A cuvette must always lie against the same wall of its pocket, or readings wander. This spring pushes it there, with 1 to 3 N, while the user slides it in and out from above.

Datum: the foot of the holder's outer face, x toward the cuvette, z up. The holder is 39 mm high. Its wall has a slot 12.4 mm wide, open at the top, from z 24. A 2.2 mm screw at z 4.5 clamps the spring to the outer face. The seated cuvette's near face is at x 1.9. Don't touch the middle 8 mm of that face, where the light window is. The light beam crosses at z 17 and needs a free hole of 8 mm. Expect water and drips of sample, and no stray reflections. One each, 3,000 a year.

There is only 1.9 mm between the outer face and the cuvette, too little for a spring inside the wall. So the strip climbs outside, turns over above the rim at about z 43, and comes down through the slot as a hairpin. Its long leg gives the travel.

I use hard 301 stainless strip, 0.4 mm thick and 12 mm wide, laser cut, then bent and blackened. Bends have an inner radius of 1.6 mm, four thicknesses, so that hard strip doesn't crack.

Free, the nose reaches x 3.2; the cuvette pushes it back by 1.3 mm, which gives an estimated 1.8 N, to be tested. It presses at about z 30, some 9 mm under the rim. The sloping leg above it is the lead-in, and its lower end turns back, so that no edge scrapes the cuvette. The nose is a fork with an 8 mm gap, so it touches only the window's edges. The weakest section is beside the beam hole, where about 4 mm of width is left: 1.8 N x 13 mm gives some 220 MPa, low for this strip.

CAD program (FreeCAD, mm):

```python
"""Leaf spring. A hairpin, drawn free, on z = 0 with its foot against x = 0. Its forked nose is bent aside 1.3 mm, and presses the cuvette to the far wall with 1.8 N."""

import math
import FreeCAD as App
import Part
from FreeCAD import Vector


def polar(r, angle):
    return r * math.cos(math.radians(angle)), r * math.sin(math.radians(angle))


BEAM_Z = 97
WINDOW_D = 8
RELIEF_W = 8
NOTCH_Z = 104
BLOCK_Z = 80
LEAF_T, LEAF_W, LEAF_R, LEAF_SCREW_Z, LEAF_FORK = 0.4, 12, 1.6, 84.5, 12
LEAF_LEGS = [(0, 7.8), (-50, 4.2), (-2, 32), (90, 4.4), (166, 13.3), (205, 4)]  # degrees from upright, length


def side(line, radius, offset):
    """The edges of a polyline with rounded corners, moved aside in its XZ plane."""
    ways = [(b - a).normalize() for a, b in zip(line, line[1:])]
    normals = [Vector(-way.z, 0, way.x) for way in ways]
    edges = []
    start = line[0] + normals[0] * offset
    for corner, way, way2, normal, normal2 in zip(line[1:-1], ways, ways[1:], normals, normals[1:]):
        reach = radius * math.tan(way.getAngle(way2) / 2)
        turn = math.copysign(radius, normal.dot(way2))
        centre = corner - way * reach + normal * turn
        middle = (normal + normal2).normalize()
        a, b, c = (centre - n * (turn - offset) for n in (normal, middle, normal2))
        edges += [Part.LineSegment(start, a).toShape(), Part.Arc(a, b, c).toShape()]
        start = c
    edges.append(Part.LineSegment(start, line[-1] + normals[-1] * offset).toShape())
    return edges


line = [Vector(-LEAF_T / 2, -LEAF_W / 2, 0)]
for angle, length in LEAF_LEGS:
    x, z = polar(length, 90 - angle)
    line.append(line[-1] + Vector(x, 0, z))
root = line[-2].z + polar(LEAF_FORK - LEAF_LEGS[-1][1], 180 - LEAF_LEGS[-2][0])[0]

left = side(line, LEAF_R + LEAF_T / 2, LEAF_T / 2)
right = side(line, LEAF_R + LEAF_T / 2, -LEAF_T / 2)
foot, nose = [
    Part.LineSegment(left[i].Vertexes[i].Point, right[i].Vertexes[i].Point).toShape()
    for i in (0, -1)
]
profile = Part.Wire(left + [nose] + right[::-1] + [foot])
part = Part.Face(profile).extrude(Vector(0, LEAF_W, 0))

fork = Part.makeBox(7, RELIEF_W, root - (NOTCH_Z - BLOCK_Z), Vector(-2, -RELIEF_W / 2, NOTCH_Z - BLOCK_Z))
fork = fork.makeFillet(1, [e for e in fork.Edges if e.BoundBox.XLength > 1])
part = part.cut(fork)
for d, z in ((WINDOW_D, BEAM_Z), (2.5, LEAF_SCREW_Z)):
    part = part.cut(Part.makeCylinder(d / 2, 20, Vector(-10, 0, z - BLOCK_Z), Vector(1, 0, 0)))

result = part
Part.show(result)
```
